- Idler that presses on the outside of a pool robot's toothed track, to tension it and wrap it round the drive pulley.
- Datum: the chassis's stop face, Ø26, on the wheel's axis; z outward, in mm.
- Turns on a plastic pin, Ø20 at the foot and Ø19.5 at its end, z 23.9. A ring on the side plate stops it at z 24.2.
- The track is 22 wide, z 1.1 to 23.1, with tread bars outside. Slack, they would pass 17.5 from the axis; pushing them out by 3.5 gives the 35 N of tension wanted.
- On the pulley next to it, the tread bars come within 22 of the axis.
- Force from the track: up to 320 N at peak drive torque; about 55 rpm.
- Water with grit, no grease. 80,000 a year.

The tension sets the diameter: 17.5 + 3.5 mm makes a radius of 21 mm. That leaves 1 mm to the track on the pulley.

Acetal runs on the plastic pin with water alone. At 320 N the bore carries 320 / (20 × 23.6) = 0.7 MPa, so no ball bearing is needed. The bore tapers with the pin and keeps 0.3 mm of clearance along its whole length.

A width of 23.6 mm leaves 0.3 mm at each end and covers the whole track. Rim and hub are 2.2 to 2.8 mm thick, joined by a 2.5 mm web at the outer end. The mould parts at that end, which keeps a parting line off the tread.

The part in CadQuery (millimetres):

```python
"""Guide wheel. z = 0 is the end that faces the chassis, 0.3 out from the chassis's stop face; a web joins hub and rim at the outer end."""

import math
import cadquery as cq

FINE_DRAFT = 0.6
COVER_WALL = 2.5
GUIDE_R = 21
GUIDE_PIN = 20
WHEEL_WIDTH = 23.6
PLAY, LEAD_IN = 0.3, 0.6  # both on diameter: running clearance on the pin; widening of the bore's mouth, which makes a 0.3 chamfer


def tan(angle):
    return math.tan(math.radians(angle))


slope = tan(FINE_DRAFT)
web_z = WHEEL_WIDTH - COVER_WALL
rim_r = GUIDE_R - 2.4
hub_r = (GUIDE_PIN + 5) / 2
bore_r = (GUIDE_PIN + PLAY) / 2
lead_z = LEAD_IN / 2 / (1 - slope)  # where the 45 degree lead-in meets the drafted bore

wheel = (
    cq.Workplane("XZ")
    .polyline([
        (bore_r + LEAD_IN / 2, 0),
        (hub_r, 0),
        (hub_r + web_z * slope, web_z),
        (rim_r - web_z * slope, web_z),
        (rim_r, 0),
        (GUIDE_R - WHEEL_WIDTH * slope, 0),
        (GUIDE_R, WHEEL_WIDTH),
        (bore_r - WHEEL_WIDTH * slope, WHEEL_WIDTH),
        (bore_r - lead_z * slope, lead_z),
    ])
    .close()
    .revolve(360, (0, 0, 0), (0, 1, 0))
)

result = wheel
```
